A quarter-turn lock holds the removable end plate of a robot's washing roller. This is the shaft between the knob and the steel frame plate behind it.

Lengths run from the shaft's outer end:

1. The plastic knob has a bore of 6.0 mm, 4.5 mm deep. It must turn the shaft without slip.
2. The knob's cup has a floor from 4.5 to 6.5 mm, with a 6.2 mm hole.
3. Behind that floor a wave washer with a 6.4 mm bore must stay squeezed from 1.3 mm to 0.7 mm or less. At 0.5 mm it pushes with 15 N. Knob, shaft and washer stay on the end plate when it comes off.
4. The frame plate runs from 10.0 to 12.3 mm. It has a 6.4 mm hole crossed by an upright slot of 3 x 13 mm.
5. Turned by 90 degrees, the shaft holds behind the frame plate against 100 N, with at most 0.5 mm of play.
6. Behind the frame plate 8 mm are free.
7. It works wet. Quantity: 2,000 a year.

The locking bar is a separate cross pin, which leaves the shaft a plain turned part. Stainless 303 stands the wet.

The outer end is knurled at 6.06 mm and pressed into the knob's 6.0 mm bore. The same diameter still turns in the cup's 6.2 mm hole. A groove for a retaining clip starts at 7.1 mm. The clip leaves the washer 0.65 mm, where it pushes with about 12 N. The groove's core of 5 mm also takes the pull of 100 N, at 5 MPa. So does the press fit in the knob, which must be tested.

A reamed hole at 13.85 mm holds a 2.5 mm cross pin by its press fit. It is reamed to 2.49 mm, as steel in steel wants about 0.01 mm here. At 2.47 mm, with 0.03 mm, the stainless pin would gall or bend on its way in. The pin's near side lies at 12.6 mm, which leaves 0.3 mm behind the frame plate. Across this hole about 14 mm² of steel remain, so 100 N makes 7 MPa. The shaft ends at 17.5 mm with a 0.8 mm chamfer that finds the frame's hole.

CAD program (build123d, mm):

```python
"""Lock stud. Its knurl is drawn as a plain cylinder."""

import math
from build123d import *

STUD_REAMED = 0.01  # the cross hole is this much under its pin, steel in steel
PIN_D = 6
CLIP_GROOVE = (5, 0.75)  # DIN 6799 5
STUD_L = 17.5
STUD_GROOVE = 7.1
STUD_PIN = 13.85


def polar(r, degrees):
    return r * math.cos(math.radians(degrees)), r * math.sin(math.radians(degrees))


def outline(*corners):
    """A polygon through (x, y), or (x, y, r) where the corner is rounded."""
    turning = sum(a[0] * b[1] - b[0] * a[1] for a, b in zip(corners, corners[1:] + corners[:1]))
    with BuildSketch(mode=Mode.PRIVATE) as sketch:
        Polygon(*[c[:2] for c in (corners if turning > 0 else corners[::-1])], align=None)
        for x, y, r in (c for c in corners if len(c) == 3 and c[2] > 0):
            fillet(sketch.vertices().sort_by_distance((x, y, 0))[0], r)
    return sketch.sketch


def discs(d, *places):
    with BuildSketch(mode=Mode.PRIVATE) as sketch:
        with Locations(*(places or [(0, 0)])):
            Circle(d / 2)
    return sketch.sketch


def prism(sketch, z0, z1, taper=0, at=None, plane=Plane.XY):
    """The sketch extruded from z0 to z1 of the plane. It narrows toward z1 by the taper, and has its true size at z0, or at "at"."""
    way, solids = Vector(0, 0, math.copysign(1, z1 - z0)), []
    for face in sketch.faces():
        solid = Solid.extrude(Pos(0, 0, z0) * face, way * abs(z1 - z0))
        if taper:
            walls = [f for f in solid.faces() if abs(f.normal_at().Z) < 0.5]
            solid = solid.draft(walls, Plane((0, 0, z0 if at is None else at), z_dir=way), taper)
        solids.append(plane * solid)
    return Part(solids)


def pocket(*args, **sizes):
    add(prism(*args, **sizes), mode=Mode.SUBTRACT)


def turned(*corners):
    """Revolves a section of (radius, z) about the z axis."""
    revolve(Plane.XZ * outline(*corners), Axis.Z)


def facing(degrees):
    """A plane through the z axis, which is the shaft's, whose normal points that way; its y runs along z."""
    return Plane((0, 0, 0), x_dir=polar(1, degrees + 90), z_dir=polar(1, degrees))


FORE = facing(0)

r, (groove, wide) = PIN_D / 2, CLIP_GROOVE
with BuildPart() as stud:
    turned((0, 0), (r - 0.4, 0), (r + 0.03, 0.4), (r + 0.03, STUD_GROOVE), (groove / 2, STUD_GROOVE), (groove / 2, STUD_GROOVE + wide), (r, STUD_GROOVE + wide), (r, STUD_L - 0.8), (r - 0.8, STUD_L), (0, STUD_L))
    pocket(discs(2.5 - STUD_REAMED, (0, STUD_PIN)), -PIN_D, PIN_D, plane=FORE)

result = stud.part
```
